- Task: aim a drop sensor at the floor ahead of a robot, from the right front corner of its cover, and finish the hole neatly.
- Cover: 3 mm black ABS, rounded, with a 44 mm hole centred 96 above the floor. The wall there faces 50 degrees to the right of straight ahead and leans back 9.5 degrees; seen from above, its radius at that height is 82.5.
- Sensor: M18 x 1 thread, 32 long, with a front flange 22 across and 4 thick. Its nut is 24 across flats. It must look 12 degrees to the right of straight ahead and 15 degrees below level.
- Fixed from outside without screws; the sensor must stay replaceable.
- Splashes, and knocks from shoes and trolleys.
- 200 a year.

The sensor looks about 45 degrees away from the way the wall faces, so its seat has to be skewed inside the hole. A turned ring can't do that, and a mould would need slides. At 200 a year I print it in black resin, which needs no paint.

Outside, a ring 50 across covers the hole's edge and stands 3.2 mm proud. Its back follows the rounded cover, so it can be bonded all round. A plug of 43.4 centres it in the 44 mm hole.

Inside, a slanting recess of 24 mm runs along the line of sight. Its floor is square to that line, 3 mm thick, with a hole of 18.4. The sensor's flange lies on this floor, so the print sets the aim and nobody adjusts it. Along that line, the floor is sunk 10 mm behind the cover's inner face, where shoes don't reach the sensor.

Behind the floor a space 29 across is kept free, because the nut measures 27.7 over its corners.

Measured from the back of the floor, the recess's 2 mm wall is 25 mm long, so that it runs at least 0.6 mm into the plug all round. At 22 mm it would stop short of the plug on its lower side, toward the robot's middle, by 0.1 mm inside and 1.5 mm outside, and leave a slit 3.7 mm wide that lets splashes in behind the cover.

The model, in CadQuery:

```python
"""Right sensor bezel, in its place on the robot.

The origin lies on the floor under the middle of the drive axle; the robot faces -y, and its right side is -x.
"""

import math
import cadquery as cq

WALL = 3  # formed covers
BOND, THIN_BOND = 0.2, 0.1  # glue lines
COVER_ROWS = [(20, 264, -498, 85), (172, 250, -472, 80), (205, 220, -448, 55)]
RECESS_TURN, RECESS_Z, RECESS_RIM_D, RECESS_RIM_T, RECESS_D, RECESS_HOLE = 40, 96, 50, 3, 24, 44  # the ringed recess in each corner
DROP_DIP, DROP_SPLAY, DROP_DEPTH = 15, 12, 10  # a drop sensor looks out of it, at the floor 380 ahead of the castor and outside the tyre's track
THIN = 3
DROP_D = 18


def facing(origin, way):
    """The plane through a point that looks along a way, with its y upward."""
    return cq.Plane(origin, cq.Vector(0, 0, 1).cross(way), way)


def mitred(points, by):
    """A polyline moved square to itself, to its left."""
    points = [cq.Vector(*p) for p in points]
    ways = [(b - a).normalized() for a, b in zip(points, points[1:])]
    lefts = [cq.Vector(-w.y, w.x) for w in (ways[0], *ways, ways[-1])]
    moved = [p + (a + b) * (by / (1 + a.dot(b))) for p, a, b in zip(points, lefts, lefts[1:])]
    return [(p.x, p.y) for p in moved]


def cover_body(inset=0):
    """The front cover's lower wall as a solid that runs on past its rim."""
    (z0, *first), (z1, *second) = COVER_ROWS[:2]
    rows = [(z0 - 10, *(a - (b - a) * 10 / (z1 - z0) for a, b in zip(first, second))), *COVER_ROWS[1:]]
    sides, fronts = mitred([(r[1], r[0]) for r in rows], inset), mitred([(-r[2], r[0]) for r in rows], inset)
    sections = []
    for (half, z), (front, _), row in zip(sides[:2], fronts, rows):
        section = cq.Sketch().rect(2 * half, front).vertices().fillet(row[3] - (row[1] - half)).reset()
        sections.append(section.moved(cq.Location(cq.Vector(0, -front / 2, z))))
    return cq.Workplane("XY").placeSketch(*sections).loft(ruled=True)


def on_cover(side, turn, z):
    """The plane on the cover's rounded corner: turn is 0 on its side and 90 on its front."""
    way = cq.Vector(side * math.cos(math.radians(turn)), -math.sin(math.radians(turn)), 0)
    low, high = (cq.Vector(side * (half - r), front + r, level) + way * r for level, half, front, r in COVER_ROWS[:2])
    point = low + (high - low) * ((z - low.z) / (high.z - low.z))
    return facing(point, cq.Vector(0, 0, 1).cross(way).cross(high - low))


dip, splay = math.radians(DROP_DIP), math.radians(DROP_SPLAY)
drop_way = cq.Vector(-math.cos(dip) * math.sin(splay), -math.cos(dip) * math.cos(splay), -math.sin(dip))

recess_plane = on_cover(-1, RECESS_TURN, RECESS_Z)
floor_plane = facing(recess_plane.toWorldCoords((0, 0, -WALL)) - drop_way * DROP_DEPTH, drop_way)
recess, floor = cq.Workplane(recess_plane), cq.Workplane(floor_plane)

# A ring on the cover's corner, round a slanting recess whose floor aims the drop sensor.
rim = recess.workplane(offset=-15).circle(RECESS_RIM_D / 2).extrude(30).cut(cover_body(-THIN_BOND))
plug = recess.workplane(offset=-WALL - 2).circle(RECESS_HOLE / 2 - 0.3).extrude(15)  # its plug in the cover
cup = floor.workplane(offset=-THIN).circle(RECESS_D / 2 + 2).extrude(DROP_DEPTH + 15)  # long enough to run into the plug all round, against splashes

result = (
    rim.union(plug)
    .union(cup)
    .intersect(cover_body(-BOND - RECESS_RIM_T))
    .cut(floor.circle(RECESS_D / 2).extrude(60))
    .cut(floor.circle(DROP_D / 2 + 0.2).extrude(THIN, both=True))
    .cut(floor.workplane(offset=-THIN).circle(RECESS_D / 2 + 2.5).extrude(-30))  # room for the sensor's nut
)
```
